Design the panel that joins a 12 inch touch screen to the rod frame above a bioreactor. The frame is 10 mm stainless rod, with a level crossbar whose axis is the datum and two legs 282 mm apart between centres, joined to it by bends of 30 mm radius; the screen weighs 2.8 kg, stands in front of the bar and has four M4 threads in its back, on a 75 mm square centred 65.5 mm above the axis. Fingers push the screen with up to 10 N as high as 157 mm above the axis, flow-meter brackets begin 60 mm below it, the surfaces are wiped with ethanol, and 100 panels are needed a year.

All four screen threads lie above the crossbar, so the panel has to stand up from the bar and take the push of a finger in bending. At the bar this is 10 x 157 = 1,570 N mm. A 2 mm sheet 272 mm wide has a section modulus of 272 x 2² / 6 = 181 mm³, so the stress is only 9 MPa.

It is 304 stainless steel, like the rod, so it can be welded to it. Laser cutting and two bends suit 100 a year. The width of 272 mm just fits between the legs.

Lips 14 mm deep, turned back at top and foot, stiffen those edges. The ends of the lower lip meet the legs, which gives a second support below the bar. The foot ends 57 mm below the axis, 3 mm clear of the brackets.

The 4.5 mm screw holes are reached from behind. The lower pair lies 23 mm above the bar's upper side, which leaves room for a key.

The part in build123d (millimetres):

```python
"""Screen plate. Y points up and Z forward to the screen; the front face is at Z = 0, and the crossbar's axis lies at Y = 8.5, Z = -7."""

from build123d import *

T = 2
BEND_R = 2
FLANGE = 18
M4 = 4.5
HOOP_X = 141
HOOP_D = 10
LABEL_Z, LABEL_H, LABEL_LIP, VESA = 736.5, 97, 14, 75
SCREEN_Z = 810.5
VESA_HOLES = [(x, y) for x in (-VESA / 2, VESA / 2) for y in (-VESA / 2, VESA / 2)]
VESA_V = SCREEN_Z - LABEL_Z
DOWN = (Align.CENTER, Align.CENTER, Align.MAX)
CUT = Mode.SUBTRACT


def folded(*path):
    """Section of a bent sheet, whose metal lies to the right of the path."""
    p = [Vector(q) for q in path]
    with BuildSketch() as sketch:
        with BuildLine():
            FilletPolyline(path, radius=[BEND_R + T * ((b - a).cross(c - b).Z < 0) for a, b, c in zip(p, p[1:], p[2:])])
            offset(amount=T, side=Side.RIGHT)
        make_face()
    return sketch.sketch


def holes(d, depth, *places):
    with Locations(*places):
        Cylinder(d / 2, depth, align=DOWN, mode=CUT)


def make_label_plate(top=LABEL_H / 2):
    foot = -LABEL_H / 2
    with BuildPart() as plate:
        extrude(Plane.YZ * folded((foot, -LABEL_LIP), (foot, 0), (top, 0), (top, -LABEL_LIP)), HOOP_X - HOOP_D / 2, both=True)
    return plate.part


with BuildPart() as plate:
    add(make_label_plate(VESA_V + VESA / 2 + FLANGE))
    holes(M4, T, *[(x, VESA_V + y) for x, y in VESA_HOLES])  # VESA 75

result = plate.part
```
